This tube is the middle one of three nested shafts in a hollow robot wrist. It takes torque from a spur gear at its rear to a bevel gear at its front. Distances are measured back from the point where the wrist's first two axes cross.

- Spur gear: bore 96, from 130 to 144 mm, key 5 x 5 x 10 centred at 137.
- Bevel gear: bore 96, from 34 to 47 mm, key 4 x 4 x 10 centred at 41; its lip stops the tube's end.
- Outside: two bearings 100 x 116 x 8, at 66 to 74 and 114 to 122 mm.
- Inside: two bearings 65 x 85 x 10, at 54 to 64 and 130 to 140 mm, with a 0.5 mm shim beyond each and an 85 x 3 circlip in front. They must slide in by hand.

The housing round the tube narrows to 110 mm. Peak torque is 80 Nm, reversing, in grease. One per robot, 150 a year.

Four bearings and two gears must share one axis, so the tube is turned from C45 tube and its seats are ground.

Outside, a shoulder of 105 mm stands between the two bearing seats, and each inner ring is pressed against it from its own end. The gear seats are 96.05 mm, smaller than the 100.02 mm journals, so the bearings pass over them without scraping.

Inside, a bore of 85.02 mm takes both inner bearings from the front, and widens to 85.055 mm round the rear one. A lip of 80 mm bore stops the rear one, and a groove holds the circlip. Shims next to the lip and the circlip set the preload.

The walls are 5.5 mm under the gears and 7.5 mm under the bearings. The 0.05 mm press of the spur gear makes about 9.5 MPa on a seat 96 mm across and 14 mm wide. At a friction of 0.12 that holds some 230 Nm, against 80. The keys mainly set the gears' angle. The deeper keyway leaves 2.5 mm over the bore.

The spur gear's press also closes the bore under it by 2 x 9.5 x 85 x 96² / (210000 x (96² - 85²)), or about 0.036 mm, just where the rear inner bearing sits. With 85.02 mm there too, that bearing's 0.02 mm of play would turn into a squeeze of about 0.016 mm, which would upset the preload that the shims have set. So the bore is ground to 85.055 mm from 129 mm back to the lip, and the press brings it to about 85.02. Both inner bearings must go in before either gear is pressed on, as the bevel gear's press narrows their way in too.

The part in CadQuery (millimetres):

```python
"""Axis 5 tube."""

import cadquery as cq

FOREARM = 1310
TIGHT = 0.05
SNUG = 0.02
LEAD_IN = 0.5
GEAR_W = 14
TRAINS = {5: {"z": 1166, "bore": 96}}
OUTER_BEARING, INNER_BEARING = (100, 116, 8), (65, 85, 10)
SHIM = 0.5
GEAR_SQUEEZE = 0.035  # by which the spur gear's press narrows the bore under it
OUTER_BEVEL = {"seat": 96, "seat_from": 34, "back": 47}  # lengths from the cone's apex
BEVEL_KEY = (4, 10)
BEVEL_KEY_IN = 6
GEAR_KEYS = {5: (5, 10)}


def key_depths(width):
    """Keyway depths in shaft and hub, DIN 6885."""
    return {2: (1.2, 1), 4: (2.5, 1.8), 5: (3, 2.3), 6: (3.5, 2.8)}[width]


def key_place(shaft_d, width, z):
    """The middle of a keyway's floor, on the +x side of a shaft."""
    return cq.Plane(origin=(shaft_d / 2 - key_depths(width)[0], 0, z), xDir=(0, 0, -1), normal=(1, 0, 0))


def journal_r(bearing):
    """A bearing is (bore, outside, width)."""
    return (bearing[0] + SNUG) / 2


def sliding_r(bearing):
    """A seat that a thin ring is pushed into by hand."""
    return (bearing[1] + SNUG) / 2


def from_crossing(z):
    return z - FOREARM


OUTER_BEARINGS = (-122, -74)
INNER_BEARINGS = (-140, -64)
CIRCLIP_INNER = (85, 88.5, 3)


def groove(clip, z):
    """A circlip's groove in a bore that is drawn toward -z; the clip lies from z upward."""
    wall, floor, top = (clip[0] + SNUG) / 2, clip[1] / 2, z + clip[2] + 0.05
    return [(wall, top), (floor, top), (floor, z), (wall, z)]


def gear_keyway(axis):
    """Each keyway is (seat, key, height)."""
    return TRAINS[axis]["bore"], GEAR_KEYS[axis], from_crossing(TRAINS[axis]["z"]) + GEAR_W / 2


def bevel_keyway(size):
    return size["seat"], BEVEL_KEY, -(size["back"] - BEVEL_KEY_IN)


KEYWAYS = [gear_keyway(5), bevel_keyway(OUTER_BEVEL)]


def tube5_section():
    """The half section (radius, z) of the tube."""
    end, seat = from_crossing(TRAINS[5]["z"]), (OUTER_BEVEL["seat"] + TIGHT) / 2
    front, journal = -OUTER_BEVEL["seat_from"], journal_r(OUTER_BEARING)
    a, b = OUTER_BEARINGS[0] + OUTER_BEARING[2], OUTER_BEARINGS[1]
    rear, shoulder, bore = end + GEAR_W, -OUTER_BEVEL["back"] - 0.5, sliding_r(INNER_BEARING)
    rear_seat, eased = bore + GEAR_SQUEEZE / 2, rear + 1  # the rear inner bearing's seat, before the spur gear is pressed on
    return [
        (40, end), (seat - LEAD_IN, end), (seat, end + LEAD_IN), (seat, rear),
        (journal - LEAD_IN, rear), (journal, rear + LEAD_IN), (journal, a),
        (journal + 2.5, a), (journal + 2.5, b), (journal, b),
        (journal, shoulder - LEAD_IN), (journal - LEAD_IN, shoulder), (seat, shoulder),
        (seat, front - LEAD_IN), (seat - LEAD_IN, front),
        (bore + LEAD_IN, front), (bore, front - LEAD_IN),
        *groove(CIRCLIP_INNER, INNER_BEARINGS[1] + INNER_BEARING[2] + SHIM),
        (bore, eased), (rear_seat, eased),
        (rear_seat, INNER_BEARINGS[0] - SHIM), (40, INNER_BEARINGS[0] - SHIM),
    ]


tube = cq.Workplane("XZ").polyline(tube5_section()).close().revolve(360, (0, 0), (0, 1))

for shaft_d, (width, length), z in KEYWAYS:
    key = cq.Workplane(key_place(shaft_d, width, z)).slot2D(length, width).extrude(width)
    tube = tube.cut(key)

result = tube
```
